- Holds the free end of a cleaning robot's roller brush, and must come off by hand when the brush is changed.
- Datum: the brush axis; distances rearward and up.
- It bolts to the end of an 80 x 25 mm beam that lies from 85.5 to 110.5 mm behind and from 22 below to 58 above. Two M6 bolts, 98.5 behind, at 43 above and 7 below. They thread into a plug in the beam's end, which slides up to 12 mm outward to set the brush's end play.
- The brush side carries a sealed 6001 bearing (28 mm outside, 8 wide), already on its shaft. It starts level with the beam's end. The 12 mm shaft runs on outward.
- A 44 mm cap covers the outside, with two M3 screws 17.5 mm above and below the axis.
- The brush's 62 mm hub turns just inside; if the robot tips, this arm's end must land before the hub does. A 3 mm buffer strip goes under it.
- Load: 50 N from the brush, 100 N upward in a knock.
- Outdoors, wet. 300 a year.

A flat plate does this job, since beam end and bearing start in one plane. The bearing sets its thickness: 8 mm of seat and a 2 mm lip behind it make 10 mm. I cut it from 6061 plate by laser, then machine seat and bolt holes in one set-up, because their distance places the brush.

The seat is a 28 mm sliding fit, open toward the brush. With two bolts out, the arm pulls off and leaves the bearing on its shaft. The lip's 24 mm hole lets the shaft through.

The outline runs from the beam's full 80 mm height to a round nose of 34 mm radius. That is 3 mm more than the hub's radius, and the buffer adds 3 mm, so the nose lands first. A 100 N knock makes 100 x 98.5 = 9.9 N m at the bolts, about 200 N on each at 50 mm spacing, which M6 carries easily.

The part in CadQuery (millimetres):

```python
"""Bearing arm. x counts rearward, y up, and z outward from the face on the brush side; the brush axis stands at x = -147, y = -32."""

import math
import cadquery as cq

SHEET = 2                             # half the radius of the outline's upper front corner
LEAD_IN = 0.5                         # chamfer on shaft ends and bores
CLEAR = {3: 3.4, 4: 4.5, 5: 5.5, 6: 6.6, 8: 9.0}
B6001 = (12, 28, 8)
TUBE_H, TUBE_W, TUBE_WALL = 80, 25, 2
PLUG_W = 20
BEAM_REAR = -36.5
BEAM_TOP = 26
BEAM_Y, BEAM_Z = BEAM_REAR - TUBE_W / 2, BEAM_TOP - TUBE_H / 2
BEAM_FRONT, BEAM_FOOT = BEAM_REAR - TUBE_W, BEAM_TOP - TUBE_H
BEAM_BOLT_ZS = (BEAM_Z + 25, BEAM_Z - 25)
ARM_T = 10
BRUSH_Y = -147
BRUSH_Z = -32
NOSE_R, LIP_D, BRUSH_SEAT = 34, 24, B6001[1]                  # the seat is H7: the arm pulls off by hand when the brush is changed
SHIELD_PCD = 35
SHIELD_THREAD = 3

BEAM_PLUG_Y = TUBE_W / 2 - TUBE_WALL - PLUG_W / 2      # a plug lies against the top and the rear wall
ARM_BOLTS = [(BEAM_Y + BEAM_PLUG_Y, z) for z in BEAM_BOLT_ZS]


def tangents(circles):
    """The straights of a band laid anticlockwise round circles (x, y, r): (leaves one, meets the next)."""
    lines = []
    for (x0, y0, r0), (x1, y1, r1) in zip(circles, [*circles[1:], circles[0]]):
        normal = math.atan2(y1 - y0, x1 - x0) - math.acos((r0 - r1) / math.hypot(x1 - x0, y1 - y0))
        c, s = math.cos(normal), math.sin(normal)
        lines.append(((x0 + r0 * c, y0 + r0 * s), (x1 + r1 * c, y1 + r1 * s)))
    return lines


def hull(circles):
    """The outline that such a band encloses."""
    lines = tangents(circles)
    outline = cq.Workplane("XY").moveTo(*lines[0][0])
    for (_, b), (following, _) in zip(lines, [*lines[1:], lines[0]]):
        outline = outline.lineTo(*b).tangentArcPoint(following, relative=False)
    return outline.close()


CORNER_R = 2 * SHEET
NOSE = (BRUSH_Y, BRUSH_Z, NOSE_R)
KINK = (BEAM_FRONT, BEAM_TOP - CORNER_R, CORNER_R)
ARM_OUTLINE = [(BEAM_REAR - 1, BEAM_TOP - 1, 1), KINK, NOSE, (BEAM_REAR - 1, BEAM_FOOT + 1, 1)]

arm = hull(ARM_OUTLINE).extrude(ARM_T)

# The seat opens toward the brush; a lip behind it stops the outer ring.
arm = (
    arm.copyWorkplane(cq.Workplane(cq.Plane((BRUSH_Y, BRUSH_Z, 0), (1, 0, 0), (0, 0, -1))))
    .cboreHole(LIP_D, BRUSH_SEAT, B6001[2])
    .edges(cq.selectors.NearestToPointSelector((BRUSH_Y, BRUSH_Z, 0)))
    .chamfer(LEAD_IN)
)

# beam bolts
arm = (
    arm.copyWorkplane(cq.Workplane("XY", origin=(0, 0, ARM_T)))
    .pushPoints(ARM_BOLTS)
    .hole(CLEAR[6])
)

# shield screws, tapped right through
arm = (
    arm.copyWorkplane(cq.Workplane("XY", origin=(BRUSH_Y, BRUSH_Z, ARM_T)))
    .polarArray(SHIELD_PCD / 2, 90, 360, 2)
    .hole(SHIELD_THREAD)
)

result = arm
```
